We need the top cover of a sealed outdoor robot hull, 200 a year. It is also the deck: 100 kg of equipment stands on it, spread over the surface.

It lies on a sponge gasket over a welded frame 916 x 468 mm, made of 30 mm wide bars, with one 30 mm cross bar at x = 99. The frame runs from x = -367 to 549, and y is measured from its middle. The larger opening is 421 x 408 mm.

M6 screws go down through it and through steel rings, 10 mm outside, that stop the gasket at 2 mm:
- along y = ±225: x = -359, -301, then every 80 to 499, and 541
- along x = -359, 99 and 541: y = 0, ±75, ±150

It may overhang the frame by up to 3 mm. It is hosed down and must keep out jets to IP66, from -20 to 60 C.

The lid has to stay flat on its gasket and carry 1000 N. I make it a plain sheet of 304 stainless, 3 mm thick, laser cut and powder coated. With no folds, the whole underside is a sealing face.

Taking the larger bay as a square plate that rests on its edges, 1000 N over 421 x 408 mm gives 0.29 x 0.0058 x (408 / 3)² = 31 MPa and about 1.4 mm of sag. That is stiff enough without ribs.

The sheet is 918 x 470 mm, so it covers the frame by 1 mm all round, with 2 mm corner radii. Its 41 holes are 7 mm: 1 mm of play lets every M6 find its place in a welded frame, while the 10 mm rings still back the sheet under each screw head.

The part in CadQuery (millimetres):

```python
"""Lid."""

import cadquery as cq

BOTH = (-1, 1)
LID_X, LID_Y, LID_T = (-368, 550), 235, 3
CROSS_X, LID_PITCH, ROW_PITCH, LID_EDGE = 99, 80, 75, 9
END_XS = LID_X[0] + LID_EDGE, LID_X[1] - LID_EDGE
RAIL_XS = [END_XS[0], *(CROSS_X + k * LID_PITCH for k in range(-5, 6)), END_XS[1]]
ROW_YS, RAIL_Y = [k * ROW_PITCH for k in range(-2, 3)], 3 * ROW_PITCH
RIM_HOLES = [(x, s * RAIL_Y) for s in BOTH for x in RAIL_XS] + [(x, y) for x in END_XS for y in ROW_YS]
CROSS_HOLES = [(CROSS_X, y) for y in ROW_YS]

lid = (
    cq.Workplane("XY")
    .center(sum(LID_X) / 2, 0)
    .rect(LID_X[1] - LID_X[0], 2 * LID_Y)
    .extrude(LID_T)
    .edges("|Z")
    .fillet(2)
)
holes = cq.Workplane("XY").pushPoints(RIM_HOLES + CROSS_HOLES).circle(7 / 2).extrude(LID_T)

result = lid.cut(holes)
```
